Floor and sides of a drone's cargo case, 24 a year. The case is 672 mm wide and 620 mm long, to match its lid, whose soft gasket lies on the tub's rim 344 mm above the floor. It holds 15 kg and a parcel 500 mm wide. Separate panels close both ends. From the floor and mid-length, with the front counted negative, each side carries a runner at 332 mm height with rivets at −240, −120, 0, 110 and 218 mm; its flared mouth, from 230 mm on; a lock bolt with rivets at 304 mm height, −163 and −137 mm; two handles at 248 mm height, 235 mm either way; and an eye for the lid's check cord, with one rivet at 310 mm height, 40 mm. All rivets are 3 mm. The runners bear about 1 kN together in a hard landing. The load lies on two ribs bonded across the floor, 130 mm either way. The case is dragged over the ground on four 6 mm glides bonded under the floor, and must be light.

Low mass and 24 a year point to one folded sheet. I cut it by laser from 0.61 mm 5052-H32, with every rivet hole in the same pass, so that runners and locks on both sides line up without a jig.

Six bends make the section. Four of 45° form chamfers of 48 mm along the lower edges: they stiffen the thin floor, keep its corners off the ground, and still leave 576 mm of flat floor for the parcel. The other two turn a rim of 14 mm inward at the top, which carries the gasket and stiffens the edge. All bends have an inside radius of one thickness and run the full 620 mm, so an ordinary brake makes them.

The ends stay plain; the end panels can be bonded inside them. The runners' ten main rivets carry about 100 N each in a hard landing, before the mouths' rivets help.

The model, in OpenSCAD:

```openscad
// Tub wrap. The floor's underside lies at z = 20, mid-length at y = 0, and the front toward -y.

$fn = 96;

SKIN_T = 0.61;
RIVET_HOLE = 3.2;
CASE_HALF = 336;
CASE_LOW = 20;
CASE_CHAMFER = 48;
CASE_DEPTH = 620;
TUB_TOP = 364;
RIM_FLANGE = 14;
CORD_Y = 40;
CORD_Z = 330;
HANDLE_Y = 235;
HANDLE_Z = 268;
HANDLE_RIVET = [16, 14];
RAIL_Z = 352.5;
RUNNER = [20.637, 17.462, 1.5];
RUNNER_ENDS = [-275, 230];
RAIL_SIDE = 15.875;
RUNNER_Z = RAIL_Z + RAIL_SIDE / 2 + 0.05 + RUNNER[2] - RUNNER[0] / 2;  // its upper flange rides on the rail
LOCK_Y = -150;
BOLT_RIVET = [13, -17];
BOLT_Z = RUNNER_Z - RUNNER[0] / 2;
RUNNER_RIVETS = [-240, -120, 0, 110, 218];
MOUTH_RIVETS = [[12, -4], [12, 4], [46, -4], [46, 7]];
SIDES = [1, -1];
eps = 1;

module tub_outline() {
    w = CASE_HALF;
    c = CASE_CHAMFER;
    polygon([
        [-w, TUB_TOP], [-w, CASE_LOW + c], [c - w, CASE_LOW],
        [w - c, CASE_LOW], [w, CASE_LOW + c], [w, TUB_TOP]
    ]);
}

// The section of the bent sheet: bends have an inside radius of one thickness.
module wrap_section() {
    difference() {
        offset(r = 2 * SKIN_T) offset(delta = -2 * SKIN_T) tub_outline();
        offset(r = SKIN_T) offset(delta = -2 * SKIN_T) tub_outline();
        // the mouth between the rims
        translate([RIM_FLANGE - CASE_HALF, TUB_TOP - SKIN_T - eps])
            square([2 * (CASE_HALF - RIM_FLANGE), SKIN_T + 2 * eps]);
    }
}

// The skin round the case, with a rim turned in at each end of it.
module wrap() {
    rotate([90, 0, 0])
        linear_extrude(height = CASE_DEPTH, center = true)
            wrap_section();
}

HANDLE_RIVETS = [for (y = [-1, 1], x = SIDES) [x * HANDLE_RIVET[0], y * HANDLE_RIVET[1]]];

// Rivet holes in each side wall, as [y, z]
spots = concat(
    [[CORD_Y, CORD_Z]],
    [for (y = RUNNER_RIVETS) [y, RUNNER_Z]],
    [for (p = MOUTH_RIVETS) [RUNNER_ENDS[1] + p[0], RUNNER_Z + p[1]]],
    [for (s = SIDES, p = HANDLE_RIVETS) [s * HANDLE_Y + p[0], HANDLE_Z + p[1]]],
    [for (s = SIDES) [LOCK_Y + s * BOLT_RIVET[0], BOLT_Z + BOLT_RIVET[1]]]
);

difference() {
    wrap();
    for (s = SIDES, p = spots)
        translate([s * (CASE_HALF + eps), p[0], p[1]])
            rotate([0, -90 * s, 0])
                cylinder(d = RIVET_HOLE, h = 3);
}
```
